- A manipulator's bearing hubs hang under flat steel faces. This part joins a hub to its face; each machine has two such places, so 60 a year are needed.
- Hub: S355 tube, turned to 150 mm outside diameter. Its axis is the datum.
- Face: six M16 threads on a 300 mm circle, evenly spaced. The smaller face is 375 mm across.
- Six upright ribs, 9.5 mm thick, stand on the hub midway between the screws and reach 160 mm from the axis. They join this part too.
- Worst load: 8.9 kN m of overturning and 6.6 kN of hanging weight, or about 21 kN on one screw.
- Workshop with water spray and stone dust.

One flat ring suits both places. It is laser-cut from 12.7 mm S355, which welds to hub and ribs, and is powder-coated with them. Its upper face and a 30 mm spot under each screw's head are masked: a coat there would creep, and the short screws would lose their pull.

The screw's pull acts 75 mm outside the hub. Without ribs, 21 kN × 75 mm on a 78 mm share of the hub's girth would give about 745 MPa in this plate. The ribs therefore carry the bending, and the plate only spans from rib to rib.

- The bore is 150.3 mm: 0.3 mm lets the hub slide in before welding.
- Six 17.5 mm holes on the 300 mm circle clear the M16 screws.
- The outside is 345 mm. That leaves 13.7 mm of rim outside the holes and 12.5 mm beyond the ribs' ends for the weld, and stays inside the 375 mm face.

The model, in FreeCAD:

```python
"""Hub flange."""

import math
import FreeCAD as App
import Part
from FreeCAD import Vector

T13 = 12.7
CLEAR = {4: 4.5, 5: 5.5, 6: 6.6, 8: 9, 10: 11, 12: 13.5, 16: 17.5, 20: 22}
WELD_GAP = 0.3  # on the diameter, where a round piece is welded into a cut hole
HUB_D = 150
HUB_FLANGE_D = 345
HUB_BOLT_CIRCLE = 300
HUB_BOLTS = 6


def polar(r, angle):
    return r * math.cos(math.radians(angle)), r * math.sin(math.radians(angle))


def circle_of(d, count, start=0):
    return [polar(d / 2, start + 360 * k / count) for k in range(count)]


HUB_HOLES = circle_of(HUB_BOLT_CIRCLE, HUB_BOLTS)
d = HUB_FLANGE_D
bore = HUB_D + WELD_GAP
t = T13
holes = HUB_HOLES
hole_d = CLEAR[16]

ring = Part.makeCylinder(d / 2, t)
cutters = [Part.makeCylinder(bore / 2, t + 2, Vector(0, 0, -1))]
for x, y in holes:
    cutters.append(Part.makeCylinder(hole_d / 2, t + 2, Vector(x, y, -1)))
ring = ring.cut(cutters)

result = ring
Part.show(result)
```
